- Protects the camera that looks for pallets between a truck's forks.
- Camera: 96 wide, 44 high, 48 deep. Its back has two M5 threads 60 mm apart, and its plug is in the middle of the top.
- Three lens windows, 18 mm across, lie 3 mm deep in its front at 28 mm spacing.
- It is mounted on the flat front of a 20 mm steel bar, with screws from behind.
- A pallet comes no nearer than 90 mm to that bar, but loose boards and film can strike the camera from the side.
- The guard must not cut the view within 60° of straight ahead.
- 120 a year.

Blows come from the side, so two side walls are enough. The top has to stay open for the plug, and an open bottom lets dust fall through.

That makes a simple U of 4 mm S235, laser-cut and folded twice. It is 112 wide outside and 56 high, which leaves 4 mm beside the camera and 6 above and below it. The camera stands on the U's back, so the same two M5 screws hold both, and the guard needs only two 5.5 mm holes.

The walls are 58 deep and end 6 mm ahead of the camera, so a board meets steel first. They don't spoil the view: from the outer lens's centre the wall is 24 mm to the side and 9 ahead, which is 69° off the axis. The pallet stays at least 32 mm away from them. All cut edges are broken 0.3, because hands go in there to the plug.

CAD program (FreeCAD, mm):

```python
"""Camera guard."""

import FreeCAD as App
import Part
from FreeCAD import Vector

CAMERA_BOLT_Y = 30
GUARD_SHEET = 4
EDGE_BREAK = 0.3
FORE = Vector(1, 0, 0)
SIDES = (1, -1)  # left, right
CLEAR = {3: 3.4, 4: 4.5, 5: 5.5, 6: 6.6, 8: 9, 10: 11, 12: 13.5, 16: 17.5, 20: 22}

LENGTH, WIDTH, HEIGHT = 58, 112, 56


def rounded_block(x, width, radius):
    """A block from x forward, with its two upright edges at x rounded."""
    block = Part.makeBox(LENGTH, width, HEIGHT, Vector(x, -width / 2, -HEIGHT / 2))
    upright = [e for e in block.Edges if e.BoundBox.ZLength > 1 and abs(e.CenterOfMass.x - x) < 1e-3]
    return block.makeFillet(radius, upright)


def break_edges(sheet, size):
    """Chamfers the cut edges of the folded sheet on both its faces, but not the short edges across its thickness."""
    cut = []
    for edge in sheet.Edges:
        centre = edge.CenterOfMass
        at_side = abs(abs(centre.z) - HEIGHT / 2) < 1e-3
        at_end = abs(centre.x - LENGTH) < 1e-3
        hole_rim = isinstance(edge.Curve, Part.Circle) and abs(edge.Curve.Radius - CLEAR[5] / 2) < 1e-3
        if at_side != at_end or hole_rim:
            cut.append(edge)
    return sheet.makeChamfer(size, cut)


outside = rounded_block(0, WIDTH, 2 * GUARD_SHEET)
inside = rounded_block(GUARD_SHEET, WIDTH - 2 * GUARD_SHEET, GUARD_SHEET)
part = outside.cut(inside)

for s in SIDES:
    part = part.cut(Part.makeCylinder(CLEAR[5] / 2, GUARD_SHEET, Vector(0, s * CAMERA_BOLT_Y, 0), FORE))

result = break_edges(part, EDGE_BREAK)
Part.show(result)
```
